The piston of a small air gripper works both ways at 7 bar and is also pushed back by a spring. Datum: the end cap's floor, where it rests; Z along the opening stroke.
- Bore: 16.0 mm from Z 3.07 on, wider behind; a port opens into it from Z 7.5
- End cap: a dish 13.7 mm across and 0.9 deep
- Stroke: 2.65 mm, ended by a boss 8.6 mm across at Z 7.34
- Spring: 9 mm inside, 11.5 outside, rear end at Z 1.1, 38 to 56 N
- Rod: 3.99 mm, end at Z 2.64, held by a #1-72 flat head screw from behind, head up to 4.27 mm
- Seal: O-ring 13 × 1.5 that must drag little
- Five million cycles

Spring, boss and rod all need room inside a short piston, so it becomes a cup round a hub. It is turned from 7075-T6, the spring's recess is milled, and the whole is hard anodised because the rim runs in the bore.

The 11.9 mm recess takes the spring and lets the boss dip in. The 7 mm hub ends at Z 4.69, so it meets the boss after 2.65 mm. A 4.0 mm pilot in the hub centres the rod.

The rim is 15.92 mm. Its groove, 13.3 mm across and 1.8 wide, squeezes the seal by only 10%, to keep drag low. The seal's middle stops 0.9 mm short of the port. Behind the rim the piston narrows to 13.3 mm and enters the cap's dish.

It rests on a 6 mm pad, 0.2 mm high, so air can get behind it. The screw's head is sunk below that pad.

CAD program (build123d, mm):

```python
"""Piston."""

from math import radians, tan
from build123d import *

BORE_D = 16.0
BREAK, ENTRY = 0.2, 0.3  # edge break on turned faces, and chamfer where a fit begins
RING_Z = 0.5
BOSS_Z = 9.7
WIDE_GROOVE = 1.8
BUSH_ID = 4.0
HEAD_ANGLE = 82
HEAD_MOST_D = 4.27  # its largest, to the sharp edge
SCREW_CLEARANCE_D = 2.05
JAW_TRAVEL = 2.0
RAMP_ANGLE = 37  # from the piston's axis
SLOPE = tan(radians(RAMP_ANGLE))
STROKE = JAW_TRAVEL / SLOPE
ROD_END_Z = 5.0
RING_T = 0.46
CAP_Z = RING_Z + RING_T
CAP_FLOOR_T = 1.4
PISTON_Z = CAP_Z + CAP_FLOOR_T
PAD_D, PAD_H = 6.0, 0.2  # the air gets behind the piston round it
PISTON_D, PISTON_T, PISTON_STEP = BORE_D - 0.08, 6.1, 2.5
PISTON_GROOVE_D, PISTON_GROOVE_Z = 13.3, 3.1  # 10% squeeze, so that the spring overcomes the drag
HUB_D, HUB_H = 7.0, BOSS_Z - STROKE - PISTON_Z  # the hub ends the opening stroke
PILOT_D, PILOT_Z = BUSH_ID, ROD_END_Z - PISTON_Z
RECESS_D, RECESS_Z = 11.9, 1.1
PISTON_SINK_D = round(HEAD_MOST_D + 0.2, 1)  # no head stands out of the face that stops the piston


def piston_profile():
    """The piston's outside without its groove, as radius and Z: pad, cup and rim."""
    r, cup = PISTON_D / 2, PISTON_GROOVE_D / 2
    return [(PAD_D / 2, 0), (PAD_D / 2 + PAD_H, PAD_H), (cup - ENTRY, PAD_H), (cup, PAD_H + ENTRY), (cup, PISTON_STEP),
            (r - BREAK, PISTON_STEP), (r, PISTON_STEP + BREAK), (r, PISTON_T - ENTRY), (r - ENTRY, PISTON_T)]


with BuildPart() as piston:
    # a cup that holds the spring, round a hub
    with BuildSketch(Plane.XZ):
        Polygon((0, 0), *piston_profile(), (RECESS_D / 2, PISTON_T), (RECESS_D / 2, RECESS_Z), (HUB_D / 2, RECESS_Z),
                (HUB_D / 2, HUB_H), (0, HUB_H), align=None)
        with Locations((PISTON_GROOVE_D / 2, PISTON_GROOVE_Z)):
            Rectangle(PISTON_D / 2, WIDE_GROOVE, align=Align.MIN, mode=Mode.SUBTRACT)
    revolve(axis=Axis.Z)
    # pilot for the rod, and the screw's seat
    with Locations((0, 0, HUB_H)):
        CounterSinkHole(PILOT_D / 2, PILOT_D / 2 + ENTRY, HUB_H - PILOT_Z, 90)
    with Locations(Rotation(180, 0, 0)):
        CounterSinkHole(SCREW_CLEARANCE_D / 2, PISTON_SINK_D / 2, counter_sink_angle=HEAD_ANGLE)

result = piston.part
```
